- Closes one stator slot after winding, and keeps the coils of two phases apart.
- Datum: motor axis and the slot's centre plane; the core is 23 long.
- Shoes: their backs begin 1.9 either side of the plane, 41.4 from the axis, and rise outward at 10°. A 0.25 liner covers them.
- Coils: a lane of 2.7 is free between them along the centre plane. Their inner turns leave about 1 mm over the lined shoes 3 mm in from the tips, and less beyond.
- Slot floor, lined: 54.6 from the axis on the centre plane.
- Coil ends stand up to 10.9 out of the core.
- It goes in lengthwise and is varnished there; 400 V class, class F winding.
- 240,000 pieces a year.

The wedge does two jobs, so its section is a shallow V with a blade on it. Flame-retardant PBT with 30% glass is moulded to that section; a folded strip could close the slot but would not hold a blade upright.

The V foot follows the 10° of both shoes and laps the liner by 3.2 mm on each side, which makes a long creepage path out of the slot. It is 0.9 mm thick and so just passes under the coils.

The blade is 1.2 mm thick at its root and stands in the 2.7 mm lane with about 0.8 mm free on either side, so it slides in without scraping enamel. It ends at 54.2 mm radius, 0.4 mm short of the lined floor. Roots are rounded 0.6 mm for strength.

At 39 mm long, it stands 8 mm out of each end and also parts most of the coil ends.

CAD program (FreeCAD, mm):

```python
"""Slot wedge. Pushed into the lane between the coils: its foot shuts the slot and laps the liner, its blade parts two phases. z is the radius."""

import math
import FreeCAD as App
import Part
from FreeCAD import Vector

MOULD_DRAFT = 0.5
TEETH = 12
SHOE_W = 17.8
SHOE_BACK, SHOE_SLOPE = 40.5, 25  # a shoe thickens from its tip toward the tooth, as its flux gathers
PAPER = 0.25
WEDGE_T, WEDGE_LAP, WEDGE_BLADE, WEDGE_ROOT_R, WEDGE_TIP, WEDGE_L = 0.9, 3.2, 1.2, 0.6, 54.2, 39


def slope(angle):
    return math.tan(math.radians(angle))


def on_shoe(x, lift=0):
    """A point on the sloping back of a shoe, or on a face that lies `lift` off it; here the tooth points along y, 15 degrees from the slot's centre plane."""
    return x, SHOE_BACK + (SHOE_W / 2 - x) * slope(SHOE_SLOPE) + lift / math.cos(math.radians(SHOE_SLOPE))


def wedge_foot(lift=0):
    """A face of the wedge's foot, which lies on the liner of both shoes: (across the slot, radius)."""
    edge = on_shoe(SHOE_W / 2 - WEDGE_LAP * math.cos(math.radians(SHOE_SLOPE)), PAPER + lift)
    across, radius, _ = App.Rotation(Vector(0, 0, 1), 180 / TEETH).multVec(Vector(*edge, 0))
    return [(across, radius), (0, radius + across * slope(SHOE_SLOPE - 180 / TEETH)), (-across, radius)]


root = wedge_foot(WEDGE_T / 2)[1][1]

outline = [Vector(x, -WEDGE_L / 2, z) for x, z in [*wedge_foot(), *wedge_foot(WEDGE_T)[::-1]]]
foot = Part.Face(Part.makePolygon(outline + outline[:1])).extrude(Vector(0, WEDGE_L, 0))

# the blade narrows along y, then is stood up along z
height = WEDGE_TIP - root
x, y = WEDGE_BLADE / 2, WEDGE_L / 2
draft = height * slope(MOULD_DRAFT)
blade = Part.makeWedge(-x, 0, -y, -y + draft, -x + draft, x, height, y, y - draft, x - draft)
blade.rotate(Vector(0, 0, 0), Vector(1, 0, 0), 90)
blade.translate(Vector(0, 0, root))

wedge = foot.fuse(blade).removeSplitter()

# the two long corners between the blade and the foot
corners = [
    e for e in wedge.Edges
    if e.BoundBox.YLength > WEDGE_L / 2
    and abs(e.CenterOfMass.x) < WEDGE_BLADE
    and root < e.CenterOfMass.z < root + WEDGE_T
]
result = wedge.makeFillet(WEDGE_ROOT_R, corners)
Part.show(result)
```
